We need 60 lids a year for the control box of a welding positioner. Take x from the left bracket's face, y from the back of the box's front wall and z from the deck.

The opening runs to y = 240, where the rear plate stands. On the left the lid rests on a lip at z = 103 with M4 threads at x = 12, y = 16 and 178. On the right a side wall has its outer face at x = 191, its top at z = 101, and M3 threads at y = 33 and 206, z = 63. That wall has a 29 mm air vent centred at y = 71, z = 30, which should stay mostly open. An earth stud goes at x = 148, y = 221.

A gear hangs 10.8 mm above the lid near its front, and a cable clip 5.8 mm above it on the left, at x = 8 to 30 and y = 114 to 124. The lid must come off with both in place. A 0.5 kg hand control rests on top.

With a gear and a clip just above, the lid can't lift straight off; raised by 3 mm, it has to slide right and back before it comes up. So it gets only one bend: a top and a skirt down the right side. With no lip at the front, rear or left, nothing hooks on the way out.

DC01 of 2 mm bends cleanly and carries the hand control easily. It is laser-cut, tumbled, bent and powder-coated. The lid is 239 mm long, with 0.5 mm of gap at front, rear and left, so coated edges don't rub.

The skirt hangs outside the side wall and ends at z = 41. It hides the wall's top edge and screw threads and covers only 3.5 mm of the vent. Two 4.5 mm holes on top and two 3.4 mm holes in the skirt take the screws. A 4 mm hole takes the pressed earth stud, since paint would break the contact elsewhere.

The part in build123d (millimetres):

```python
"""Box cover. The brief's zero point lies at x = -208, y = 59, z = 45 here."""

from build123d import *

BOX_T = 5
BOX_LID_T = 2
CLEAR = {3: 3.4, 4: 4.5, 5: 5.5, 6: 6.6, 8: 9, 10: 11}
SEAM = 0.5  # gap between neighbouring sheets
BRACKET_X = 208
BOX_RIGHT = -15
BOX_FRONT = 54
BOX_REAR = 299
BOX_TOP = 150
SKIRT_Z, SKIRT_SCREWS = 86, [(92, 108), (265, 108)]
LID_SCREWS = [(-196, 75), (-196, 237)]
COVER_STUD = (-60, 280)


def bent(points, thickness, radius):
    """Section of a bent sheet, from the corners of its middle line."""
    with BuildSketch() as section:
        with BuildLine():
            FilletPolyline(*points, radius=radius + thickness / 2)
        trace(line_width=thickness)
    return section.sketch


top, skirt = BOX_TOP - BOX_LID_T / 2, BOX_RIGHT - BOX_LID_T / 2
with BuildPart() as cover:
    with BuildSketch(Plane.XZ.offset(SEAM - BOX_REAR)):
        add(bent([(SEAM - BRACKET_X, top), (skirt, top), (skirt, SKIRT_Z)], BOX_LID_T, BOX_LID_T))
    extrude(amount=BOX_REAR - BOX_FRONT - BOX_T - 2 * SEAM)
    fillet(cover.edges().filter_by(Axis.X).group_by(Axis.Z)[0], 4)
    with Locations(*LID_SCREWS):
        Hole(CLEAR[4] / 2)
    with Locations(COVER_STUD):
        Hole(4 / 2)
    with Locations(Plane.YZ), Locations(*SKIRT_SCREWS):
        Hole(CLEAR[3] / 2)

result = cover.part
```
